On the side of the breaker's gas-filled cover sits a small wiring box with a removable hood. Its back stays on the cover and holds the hood and a terminal block.
- The cover's wall is flat 2.5 mm steel and may not be pierced for this part. Heights count from the box's underside.
- A steel pad, 62 mm square and 10 mm thick, stands on the wall with its middle at 50 mm. It carries a feedthrough and must stay accessible.
- An upright terminal block, 20 mm wide, reaches from 85.2 to 134.8 mm and sits on this part. Two M4 studs hold it; they are welded to this part later, at heights of 90.2 and 129.8 mm, and need no holes.
- The hood's inner side faces are 121 mm apart. Two M4 screws enter through each, 12 mm from the wall, at heights of 24 and 122 mm. They are undone at every inspection.
- The hood's floor ends at 1.5 mm; its roof begins at 142 mm or higher.
- Outdoors; a foam gasket round this part keeps water out.
- Yearly need: 1,000.

Screws into the cover would leak gas, so the base is welded on. It is DC01 sheet, 1.5 mm thick, which welds well to the steel cover and is powder coated with it.

Two bends make a shallow channel, 117 mm wide and 137 mm high, with lips 22 mm deep for the hood's screws. An M4 thread in 1.5 mm sheet would have only two turns, too few for screws that are undone often. The lips therefore have 5.4 mm holes for pressed-in nuts. The nuts stand out 2 mm on each side, which fills the 121 mm between the hood's faces, so tightening doesn't pull the hood inward.

A window 70 mm square lets the pad through with 4 mm to spare all round. Its upper edge lies at 85 mm, just under the terminal block, which keeps its full seat.

The base starts 5 mm up, 3.5 mm clear of the hood's floor. Laser and brake need no tool for 1,000 a year.

The model, in build123d:

```python
"""Box base. The wiring box's back, on x = 0, with two lips folded toward +x; the hood bears on the nuts that stand out of them."""

from build123d import *

CLINCH_NUT = (5.4, 0.9, 7.9, 2)  # M4: shank and its length, body and its height
SOCKET_PAD = 62
BOX_W = 124
BOX_H = 142
BOX_T = 1.5
BOX_LIP = 22
BOX_SCREWS = ((12, 24), (12, 122))
BOX_BASE_Z = 5
BOX_BASE_W = BOX_W - 2 * (BOX_T + CLINCH_NUT[3])
FEED_Z = 50


def folded(points, t, radius, plane=Plane.XY):
    """Edge view of sheet whose middle runs through the points, with that inside radius at each bend."""
    points = [Vector(p) for p in points]
    ways = [(b - a).normalized() for a, b in zip(points, points[1:])]
    normals = [Vector(-w.Y, w.X) for w in ways]
    mitres = [normals[0], *((a + b) / (1 + a.dot(b)) for a, b in zip(normals, normals[1:])), normals[-1]]
    left, right = ([p + m * (side * t / 2) for p, m in zip(points, mitres)] for side in (1, -1))
    with BuildSketch(plane) as sketch:
        with BuildLine():
            Polyline(*right, *left[::-1], close=True)
        make_face()
        for k in range(1, len(points) - 1):
            inner, outer = (left, right) if ways[k - 1].cross(ways[k]).Z > 0 else (right, left)
            for corner, r in ((inner[k], radius), (outer[k], radius + t)):
                fillet(sketch.vertices().sort_by_distance(corner)[0], r)
    return sketch.sketch


def panel(w, h, r=0, at=(0, 0), plane=Plane.XY, turn=0):
    with BuildSketch(plane) as sketch:
        with Locations(at):
            if r == h / 2:
                SlotOverall(w, h, rotation=turn)
            elif r:
                RectangleRounded(w, h, r, rotation=turn)
            else:
                Rectangle(w, h, rotation=turn)
    return sketch.sketch


def discs(d, points=((0, 0),), plane=Plane.XY):
    with BuildSketch(plane) as sketch:
        with Locations(*points):
            Circle(d / 2)
    return sketch.sketch


def level(z):
    return Plane.XY.offset(z)


def pierce(sketch):
    extrude(sketch, 1000, both=True, mode=Mode.SUBTRACT)


def drill(d, points=((0, 0),), plane=Plane.XY, depth=None):
    """Holes square to the plane: through, or so deep along its normal."""
    if depth is None:
        pierce(discs(d, points, plane))
    else:
        extrude(discs(d, points, plane), depth, mode=Mode.SUBTRACT)


def raise_plate(sketch, t):
    extrude(sketch, t, dir=(0, 0, 1))


y, m = (BOX_BASE_W - BOX_T) / 2, BOX_T / 2
with BuildPart() as base:
    raise_plate(folded([(BOX_LIP, -y), (m, -y), (m, y), (BOX_LIP, y)], BOX_T, BOX_T, level(BOX_BASE_Z)), BOX_H - BOX_BASE_Z)
    extrude(panel(SOCKET_PAD + 8, SOCKET_PAD + 8, 8, (0, FEED_Z), Plane.YZ), BOX_T, mode=Mode.SUBTRACT)
    drill(CLINCH_NUT[0], BOX_SCREWS, Plane.XZ)

result = base.part
```
